A battery pack lies in a bay of a household robot and must not rattle as the robot drives.
- The pack is 70 mm long and 36.8 mm square, with long edges rounded at 9.2 mm. It weighs 0.2 kg.
- The gap between the pack's lowest face and the flat door below it is 1.4 mm nominal. It may grow by half a millimetre through moulding tolerances.
- The door has two upright ribs with 74.8 mm between them; the bay is 38 mm wide.
- The piece stays on the door when the battery is changed.
- 50,000 a year.

The gap varies, so the filler has to give. A plain rectangle of 2 mm foam is squeezed by 0.6 mm, or 30%, at the nominal gap. It still touches the pack if the gap grows to 1.9 mm.

At 60 x 28 mm it lies clear of the ribs by 7.4 mm at each end. It covers the pack's flat, which is only 36.8 − 2 x 9.2 = 18.4 mm wide, and a little of the rounding on each side, so its position across the door isn't critical.

Die cutting from sheet suits so simple a shape. The corners are rounded at 2 mm. The foam is glued to the door.

The part in CadQuery (millimetres):

```python
"""Battery cushion."""

import cadquery as cq

cushion = cq.Workplane("XY").rect(60, 28).extrude(2).edges("|Z").fillet(2)

result = cushion
```
